One blower feeds two suction lines, and this chamber shares it out. It sits on a 4 mm strap on a 40 mm wide frame sill that runs front to back.

Datum: the vertical axis of the first line's connection and the sill's top.
- First line: a 32 mm tube welded on top, 25 mm air way.
- Second line: a threaded nipple 26.4 mm across welded on top, 112 mm behind the datum, 20 mm air way.
- Blower: a 50 mm tube welded to the right side, 104 mm behind the datum and 55 mm up, 45 mm air way.

All three stand on the sill's middle line or square to it. Vacuum reaches 25 kPa. The air is damp and carries substrate dust, and nobody will be able to clean or paint the inside. 200 a year.

Rectangular tube gives flat faces for the three connections, with only the ends left to close. The 50 mm blower tube needs a tall side and the sill allows 40 mm of width, so the section is 90 × 40. With 4 mm corners the top is flat over 32 mm, just what the first line's tube needs.

Inside, 86 × 36 mm is about 3,100 mm², twice the blower's 45 mm way, so the chamber hardly throttles. The length of 162 mm leaves 22 mm in front of the first axis and 28 behind the second.

A 2 mm wall over the 90 mm side sees 0.025 × 90² / (2 × 2²) = 25 MPa at full vacuum. I take 304 because the inside stays bare and damp. It is sawn to length, and the 25, 20 and 45 mm holes are drilled in a jig.

CAD program (build123d, mm):

```python
"""Manifold. The origin is the middle of the tube's front end, 22 mm in front of the first line's axis and 49 mm above the sill's top; x points right, y back and z up."""

from build123d import *

RIGHT = (1, 0, 0)
BACK = (0, 1, 0)
UP = (0, 0, 1)
AXES = {"X": RIGHT, "Y": BACK, "Z": UP}
SECTIONS = {"X": Plane.YZ, "Y": Plane.ZX, "Z": Plane.XY}
CUT = Mode.SUBTRACT
STANDING = (Align.CENTER, Align.CENTER, Align.MIN)
TUBE, WALL, CORNER = 40, 2, 4
HALF = TUBE / 2
SILL_Z = 75
SILL_TOP = SILL_Z + HALF
AIR_HOLE = 25
BLOWER = (979, 180, 290)  # a point on the blower's shaft, from the frame's left face, its front face and the floor
PORT_SPREAD = 60
PORT_Z = 150
MANIFOLD_Y = 114
MANIFOLD_LENGTH = 162
MANIFOLD_H = 90
STRAP_T = 4
MANIFOLD_Z = SILL_TOP + STRAP_T + MANIFOLD_H / 2
OUTLET_Y = 136
VALVE_Y = 248
VALVE_HOLE = 20
INLET_Y = BLOWER[1] + PORT_SPREAD
INLET_HOLE = 45


def barrel(d, start, way, length, mode=Mode.ADD):
    """A cylinder that runs from a point along a way, added to or cut from the part being built."""
    with Locations(facing(start, way)):
        Cylinder(d / 2, length, align=STANDING, mode=mode)


def facing(at, way=UP, x=None):
    """The place whose z points along way."""
    return Location(Plane(at, x_dir=x or (BACK if way[0] else RIGHT), z_dir=way))


def drilled(axis, along, side, d, across=(0, 0, 0), half=HALF):
    """A hole in one wall of a tube: its mouth, the drill's way and its diameter."""
    return Vector(AXES[axis]) * along + Vector(side) * half + Vector(across), tuple(-v for v in side), d


def stock(axis, length, holes=(), size=(TUBE, TUBE), wall=WALL, corner=CORNER):
    return dict(axis=axis, length=length, holes=holes, size=size, wall=wall, corner=corner)


def tube(axis, length, holes, size, wall, corner):
    """A length of rectangular tube along an axis, with holes in its walls."""
    with BuildPart() as part:
        with BuildSketch(SECTIONS[axis]):
            RectangleRounded(*size, corner)
            RectangleRounded(size[0] - 2 * wall, size[1] - 2 * wall, corner - wall, mode=CUT)
        extrude(amount=length)
        for mouth, way, d in holes:
            barrel(d, mouth, way, wall + 1, CUT)
    return part.part


MANIFOLD = stock("Y", MANIFOLD_LENGTH, size=(MANIFOLD_H, TUBE), holes=[
    drilled("Y", OUTLET_Y - MANIFOLD_Y, UP, AIR_HOLE, half=MANIFOLD_H / 2), drilled("Y", VALVE_Y - MANIFOLD_Y, UP, VALVE_HOLE, half=MANIFOLD_H / 2),
    drilled("Y", INLET_Y - MANIFOLD_Y, RIGHT, INLET_HOLE, (0, 0, PORT_Z - MANIFOLD_Z))])

result = tube(**MANIFOLD)
```
